Two folding blades have to be joined to a motor. Datum: the motor's top face, on its axis. That face is flat to 42 mm across and falls away outside. An 18 mm shaft head stands 3 mm proud in the middle, and four M4 threads lie on a 15 mm radius at 45°.

The blades turn on upright screws at 40 mm to either side. Each screw has an 8 mm shoulder, 25 mm long, above a short M5 thread. From the top down it passes a 3.04 mm tie plate over both screws, then a spring washer, two washers and the blade's eye, 19.2 mm together. The eye is 28 mm across.

Each blade pulls 2.7 kN at 4,000 rpm, and the plate takes nearly half. Stowed, both blades lie to the same side, leaning 3° toward each other, and must stop there. 1,200 a year, wet, up to 50 °C.

The pull decides this part. About 1.4 kN of each blade's 2.7 comes into the hub, through the foot of the screw's shoulder. After plate, washers and eye, 2.76 mm of the shoulder is left, so each arm has a seat of that depth, bored 8 H7, above the M5 thread. Less the small chamfers on seat and screw, it bears at 1.4 kN / (8 x 2.16) = 81 MPa, easy for 7075. The bores are placed within 0.03 mm, because hub and plate share the load only if their holes stand in line.

The arms are 20 mm wide and 10 mm thick at the seats. The middle is a 42 mm disc, 5 mm thick, bored to 18 mm to centre on the shaft's head.

Between the disc and each seat a block rises to 29.2 mm. Its outer face is 25.4 mm from the axis and clears the turning eye by 0.6 mm. A stowed blade's straight root meets its edge at the 3° lean. The hub is milled, tumbled, and anodised with the fits masked.

The model, in build123d:

```python
"""Propeller hub."""

from functools import cache
from math import cos, radians, sin
from build123d import *

CLEAR = {3: 3.4, 4: 4.5, 5: 5.5}               # clearance holes, ISO 273
BLADE_Y = 40
SHAFT_HEAD = 18
HUB_D, HUB_W, HUB_BASE, HUB_SEAT, HUB_STOP, HUB_SCREW_R = 42, 20, 5, 10, (19, 25.4), 15
ROOT_T = 16
WASHER_T = 1
PIN_D = 8
PIN_L = 25
WAVE_GAP = 1.2
PIN_THREAD = (5, 8)
PIN_EDGE = 0.3
HUB_PLATE_T = 3.04                             # ties the heads of both blade screws together
HUB_H = HUB_SEAT + ROOT_T + 2 * WASHER_T + WAVE_GAP
PIN_SEAT = HUB_H + HUB_PLATE_T - PIN_L
UP = (Align.CENTER, Align.CENTER, Align.MIN)


def polar(r, *angles):
    return [(r * cos(radians(a)), r * sin(radians(a))) for a in angles]


def drill(spots, way, d, depth, point=False, lead=0):
    """Cuts holes that start at the spots and run along way; point: with the drill's cone; lead: a chamfer at the mouth."""
    with Locations(*[Plane(at, z_dir=way).location for at in spots]):
        Cylinder(d / 2, depth, align=UP, mode=Mode.SUBTRACT)
        if lead:
            Cone(d / 2 + lead, d / 2, lead, align=UP, mode=Mode.SUBTRACT)
        if point:
            with Locations((0, 0, depth)):
                Cone(d / 2, 0, 0.3 * d, align=UP, mode=Mode.SUBTRACT)


def at_z(spots, z):
    return [(x, y, z) for x, y in spots]


QUARTERS = (45, 135, 225, 315)
HUB_SCREWS = polar(HUB_SCREW_R, *QUARTERS)
BLADE_PIVOTS = [(0, BLADE_Y), (0, -BLADE_Y)]


@cache
def make_propeller_hub():
    """Stands on the bell at z = 0; the shaft's head centres it. The two blocks stop the stowed blades."""
    inner, outer = HUB_STOP
    with BuildPart() as hub:
        with BuildSketch() as plan:
            Circle(HUB_D / 2)
            SlotCenterToCenter(2 * BLADE_Y, HUB_W, rotation=90)
            fillet(plan.vertices().filter_by(lambda v: 1 < abs(v.Y) < HUB_D / 2), 5)
        extrude(amount=HUB_H)
        with Locations((0, 0, HUB_BASE)):
            Box(HUB_D, 2 * inner, HUB_H, align=UP, mode=Mode.SUBTRACT)
        with Locations((0, outer + HUB_W, HUB_SEAT), (0, -outer - HUB_W, HUB_SEAT)):
            Box(HUB_D, 2 * HUB_W, HUB_H, align=UP, mode=Mode.SUBTRACT)
        drill([(0, 0, 0)], (0, 0, 1), SHAFT_HEAD, HUB_BASE)
        drill(at_z(HUB_SCREWS, 0), (0, 0, 1), CLEAR[4], HUB_BASE)
        drill(at_z(BLADE_PIVOTS, 0), (0, 0, 1), PIN_THREAD[0], HUB_SEAT)  # M5
        drill(at_z(BLADE_PIVOTS, HUB_SEAT), (0, 0, -1), PIN_D, HUB_SEAT - PIN_SEAT, lead=PIN_EDGE)  # H7
    return hub.part


result = make_propeller_hub()
```
